The test rig's table is 2000 mm long and 750 mm wide, made up of three planks side by side. Design the plank that covers 250 mm of that width; 40 a year, since the third plank of each table gets extra threads and is drawn on its own.

It lies on five steel cross tubes, 60 mm wide, centred 45, 495, 994, 1418 and 1920 mm from its rear end. Each tube has M6 threads 37.5 and 87.5 mm to both sides of the plank's centre line.

Users bolt seats and fixtures down anywhere along the table with M8 T-nuts, 14.4 mm wide and 6 mm high under a 7.8 mm neck. The nuts must slide from end to end. Bolt rows sit on a 25 mm pitch, the first 12.5 mm from the centre line. The rig's own feet and seat bars use the rows at 12.5 and 62.5 mm, right over the tubes. One bolt pulls up with at most 2.4 kN. Dry laboratory.

Ten T-slots along the whole length call for an extrusion. A die of our own won't pay at this number, so it is a stock section in 6063-T6, sawn to 2000 mm.

The section is 20 mm thick. Each slot has an 8.5 mm neck, 4 mm lips and a 15 mm wide room, 12 mm deep in all, which leaves an 8 mm floor. At 2.4 kN each lip takes 1.2 kN over a 20 mm nut; with a lever of 1.8 mm that bends it to about 40 MPa.

Twenty M6 button-head screws hold the plank, four per tube. Their 11 mm counterbores go 15.5 mm deep, so the heads end just below the slot floor and a nut passes over them. They cut into the lips, so they sit in the slots at 37.5 and 87.5 mm and leave the rows of the feet and seat bars whole.

The model, in build123d:

```python
"""Plank. It runs along x; x = 0 lies 450 mm from its rear end, y = 0 on its centre line and z = 0 on its underside."""

import math
from dataclasses import dataclass
from build123d import *

RIGHT = (1, 0, 0)
UP = (0, 0, 1)
DOWN = (0, 0, -1)
CUT = Mode.SUBTRACT
CLEAR = {3: 3.4, 4: 4.5, 5: 5.5, 6: 6.6, 8: 9, 10: 11, 12: 13}
LEAD_IN = 0.5


@dataclass(frozen=True)
class Bore:
    """A hole from the point `at` along `way`. With a pitch it is tapped `thread` deep; seat is a counterbore (d, depth), sink a 90 degree mouth."""

    at: tuple
    way: tuple
    d: float
    depth: float
    pitch: float = 0
    thread: float = 0
    seat: tuple = (0, 0)
    sink: float = 0
    blind: bool = False
    fit: bool = False

    @property
    def core(self):
        return round(self.d - self.pitch + 0.001, 1) if self.pitch else self.d


def grid(first, second):
    return [(a, b) for a in first for b in second]


PLANK_L, PLANK_W, PLANK_T = 2000, 250, 20
TABLE_X = -450
FOOT_XS, FOOT_SCREW_X, RISER_XS = (0, -360), 45, (544, 968)
BEARER_XS = (FOOT_XS[1] - FOOT_SCREW_X, FOOT_XS[0] + FOOT_SCREW_X, *RISER_XS, 1470)  # the cross tubes: one under each row of bolts of the feet and seat bars, and one near the front end
T_PITCH, T_NECK, T_LIP, T_ROOM, T_DEPTH = 25, 8.5, 4, 15, 12  # T-slots for M8
T_SLOTS = [(k - 4.5) * T_PITCH for k in range(10)]
PLANK_SCREW_YS = [T_SLOTS[k] for k in (1, 3, 6, 8)]
PLANK_SEAT = (11, T_DEPTH + 3.5)  # the button heads lie below the slots' floor, so that the nuts pass
PLANK_BORES = [Bore((x, y, PLANK_T), DOWN, CLEAR[6], PLANK_T, seat=PLANK_SEAT) for x, y in grid(BEARER_XS, PLANK_SCREW_YS)]


def aim(at, way):
    """The place at a point whose z axis points along `way`."""
    return Plane(origin=at, z_dir=way).location


def outline(plane, points):
    """A closed sketch through (u, v), or (u, v, radius) at a round corner."""
    with BuildSketch(plane) as sketch:
        Polygon(*[p[:2] for p in points], align=None)
        for u, v, radius in (p for p in points if len(p) == 3):
            fillet(sketch.vertices().sort_by_distance((u, v, 0))[0], radius)
    return sketch.sketch


def across(x):
    """The plane square to x; its sketch axes are y and z."""
    return Plane.YZ.offset(x)


def turn(profile, at=(0, 0, 0), way=UP, mode=Mode.ADD):
    """Revolves (diameter, z) points about the line through `at` along `way`."""
    section = outline(Plane.XZ, [(d / 2, *rest) for d, *rest in profile])
    revolve(aim(at, way) * section, Axis(at, way), mode=mode)


def drill(bores):
    for b in bores:
        wide, deep = b.seat
        mouth = [(wide, 0), (wide, deep), (b.d, deep)] if wide else [(b.sink, 0), (b.d, (b.sink - b.d) / 2)] if b.sink else [(b.d, 0)]
        if wide and b.fit:
            mouth[:1] = [(wide + 2 * LEAD_IN, 0), (wide, LEAD_IN)]
        wall = [(b.d, b.thread), (b.core, b.thread), (b.core, b.depth)] if b.thread and b.thread < b.depth else [(b.d, b.depth)]
        point = b.core / 2 / math.tan(math.radians(70)) if b.blind else 0
        points = [(0, 0), *mouth, *wall, (0, b.depth + point)]
        turn([p for k, p in enumerate(points) if p != points[k - 1]], b.at, b.way, CUT)


def plank_section():
    top = []
    for y in reversed(T_SLOTS):
        flank = [(T_NECK / 2, PLANK_T), (T_NECK / 2, PLANK_T - T_LIP), (T_ROOM / 2, PLANK_T - T_LIP), (T_ROOM / 2, PLANK_T - T_DEPTH)]
        top += [(y + u, v) for u, v in flank] + [(y - u, v) for u, v in reversed(flank)]
    return [(-PLANK_W / 2, 0), (PLANK_W / 2, 0), (PLANK_W / 2, PLANK_T), *top, (-PLANK_W / 2, PLANK_T)]


more = ()

with BuildPart() as plank:
    extrude(outline(across(TABLE_X), plank_section()), PLANK_L, dir=RIGHT)
    drill([*PLANK_BORES, *more])

result = plank.part
```
